The last gear of an actuator's reducer turns the lead screw and has to stay true on it for life.

- Mating pinion: hardened steel, 8 teeth, module 0.3, pressure angle 25 degrees, profile shift +0.25. Centre distance 6.9 mm, reduction 4.75.
- Screw: stainless steel, with a ground seat 5.02 mm in diameter and 2.1 mm long. It ends at a 5.8 mm collar.
- A thrust bearing rests on the seat's other end face. The gear must not touch it.
- Torque: 58 mN m at peak load, 86 mN m in a jam, in both directions; 630 rpm.
- The pocket round the gear is 12.45 mm wide.
- Greased, -10 to 60 C, 5,000 a year.

The reduction asks for 38 teeth, and a shift of -0.25 answers the pinion's. The tips come to 11.85 mm, inside the pocket.

Peak torque puts 58/5.7 = 10 N on the teeth. Against an 8-tooth pinion that is about 690 MPa of contact pressure over a 2 mm width. Plastic or soft steel would not last, so I take 420 stainless, hobbed and hardened, with the bore ground afterwards to remove distortion.

The bore is 5.0 mm on a 5.02 mm seat. That press fit holds over 1 N m, far above the jam's 0.086, so there is no key to cut. The collar sets the gear square. At 2 mm the gear is 0.1 mm shorter than its seat, so the bearing rests on the screw and not on the gear. A 0.2 mm bevel at the collar side starts the gear on the seat and clears the corner.

CAD program (CadQuery, mm):

```python
"""Output gear."""

import math
import cadquery as cq

MODULE, PRESSURE_ANGLE, BACKLASH, ROOT_ROUND = 0.3, 25, 0.025, 0.09  # the steep flank thickens the roots of the teeth
SHIFT, TIP_CUT = 0.25, 0.06  # the tip cut comes off a pinion's diameter, to leave a land on its teeth
OUTPUT_GEAR = (38, -SHIFT)
END_PLAY = 0.1
OUTPUT_W = 2
SEAT_D = 5


def step(a, length, angle):
    return a[0] + length * math.cos(math.radians(angle)), a[1] + length * math.sin(math.radians(angle))


def arc_middle(a, b, tangent):
    """The middle of the arc from a to b that leaves a at the angle tangent."""
    chord = math.degrees(math.atan2(b[1] - a[1], b[0] - a[0]))
    turn = (chord - tangent + 180) % 360 - 180
    return step(a, math.dist(a, b) / (2 * math.cos(math.radians(turn / 2))), tangent + turn / 2)


def gear_outline(gear):
    """Involute teeth with rounded roots, the first on +x."""
    teeth, shift = gear
    pitch, angle = MODULE * teeth / 2, math.radians(PRESSURE_ANGLE)
    base, root, tip = pitch * math.cos(angle), root_d(gear) / 2, tip_d(gear) / 2
    half = (MODULE * (math.pi / 2 + 2 * shift * math.tan(angle)) - BACKLASH) / (2 * pitch) + math.tan(angle) - angle
    foot = root + ROOT_ROUND
    radii = [foot + (tip - foot) * f for f in (0, 0.1, 0.35, 0.65, 1)]
    slopes = [math.acos(base / r) for r in radii]
    halves = [math.degrees(half - math.tan(a) + a) for a in slopes]
    land = halves[0] + math.degrees(ROOT_ROUND / root)
    slope = math.degrees(slopes[0])

    outline = cq.Workplane("XY").moveTo(*step((0, 0), root, -land))
    for k in range(teeth):
        middle = 360 * k / teeth
        rise = [step((0, 0), r, middle - h) for r, h in zip(radii, halves)]
        fall = [step((0, 0), r, middle + h) for r, h in zip(radii, halves)][::-1]
        root_start = step((0, 0), root, middle - land)
        root_end = step((0, 0), root, middle + land)
        outline = (
            outline
            .threePointArc(arc_middle(rise[0], root_start, middle - halves[0] + 180 + slope), rise[0])
            .spline(rise[1:], includeCurrent=True)
            .threePointArc(step((0, 0), tip, middle), fall[0])
            .spline(fall[1:], includeCurrent=True)
            .threePointArc(arc_middle(fall[-1], root_end, middle + halves[0] + 180 - slope), root_end)
            .threePointArc(
                step((0, 0), root, middle + 180 / teeth),
                step((0, 0), root, middle + 360 / teeth - land),
            )
        )
    return outline.close()


def tip_d(gear):
    teeth, shift = gear
    return MODULE * (teeth + 2 + 2 * shift) - (TIP_CUT if shift > 0 else 0)


def root_d(gear):
    teeth, shift = gear
    return MODULE * (teeth - 2.5 + 2 * shift)


result = (
    gear_outline(OUTPUT_GEAR)
    .extrude(OUTPUT_W)
    .faces(">Z")
    .workplane(origin=(0, 0, OUTPUT_W))
    .cskHole(SEAT_D, SEAT_D + 4 * END_PLAY, 90)
)
```
